Two lead-acid batteries stand side by side in a shallow tray and must stay there, also when the robot rides on a trailer. They weigh 37 kg each. A jolt may lift both with a force equal to their weight, 726 N.

Datum: the middle of the joint between them, on top of their cases. Each case is 170 mm wide and 345 long, and the joint runs lengthwise. Two M8 threaded rods come up from the frame on the joint's line, 185 mm each way from the middle. Filler plugs must stay free for topping up; the nearest edge of a plug is 70 mm from the joint. The terminals begin 118 mm from it, and each battery's two stand 270 mm apart.

There is free height above for a nut and a socket. Acid mist and damp are present. 25 a year, and it comes off whenever a battery is changed.

One bar along the joint can hold both batteries, as it rests on each. It is a flat piece of S235, cut by laser and painted against acid mist.

At 50 mm wide it covers 25 mm of each case. That leaves 45 mm to the filler plugs and 93 mm to the terminals, so the steel can't bridge them where it sits. In the hand it can: it is longer than the 270 mm between a battery's two terminals, no fuse lies between those, and paint is no sure insulation. All four terminals therefore need insulating caps, which stay on while the bar is taken off or put back. The robot's model doesn't have them yet, so they are asked of the designer of the battery cables: four rubber caps, each to cover a post 24 mm across and 20 mm high with its cable lug, and with an outlet on top for the 8 mm cable. At no more than 40 mm across, a cap stays 10 mm clear of the nearest filler plug and 85 mm clear of the bar. The bar is 390 mm long, with 9 mm holes 370 mm apart for the M8 rods, 10 mm from each end, and 6 mm corner radii.

The jolt sets the thickness. With 726 N spread over 345 mm and rods 370 mm apart, the middle sees about 36 N·m. A section of 50 × 6²/6 = 300 mm³ then carries 120 MPa, about half of yield. At 4 mm it would be 270 MPa, above yield, so it is 6 mm.

Its edges are broken by 0.3 mm, since it is handled at every battery change.

The model, in OpenSCAD:

```openscad
// Battery clamp.

$fn = 96;

CLEAR_8 = 9;
EDGE_BREAK = 0.3;  // large sheet's open cut edges are brushed to this chamfer, but for small holes
BATTERY_Y = 325;
CLAMP_RODS = [140, 510];
CLAMP_T = 6;

CLAMP_W = 50;
CORNER_R = 6;
eps = 0.01;

module outline(inset = 0) {
    length = CLAMP_RODS[1] - CLAMP_RODS[0] + 20;
    offset(r = CORNER_R - inset)
        square([CLAMP_W - 2 * CORNER_R, length - 2 * CORNER_R], center = true);
}

// Sheet with its outer edges chamfered on both sides.
module sheet(t, edge) {
    hull() {
        linear_extrude(t)
            outline(edge);
        translate([0, 0, edge])
            linear_extrude(t - 2 * edge)
                outline();
    }
}

// Round holes through the sheet.
module holes(d, points) {
    for (p = points)
        translate([p[0], p[1], -eps])
            cylinder(d = d, h = CLAMP_T + 2 * eps);
}

difference() {
    sheet(CLAMP_T, EDGE_BREAK);
    holes(CLEAR_8, [for (y = CLAMP_RODS) [0, y - BATTERY_Y]]);
}
```
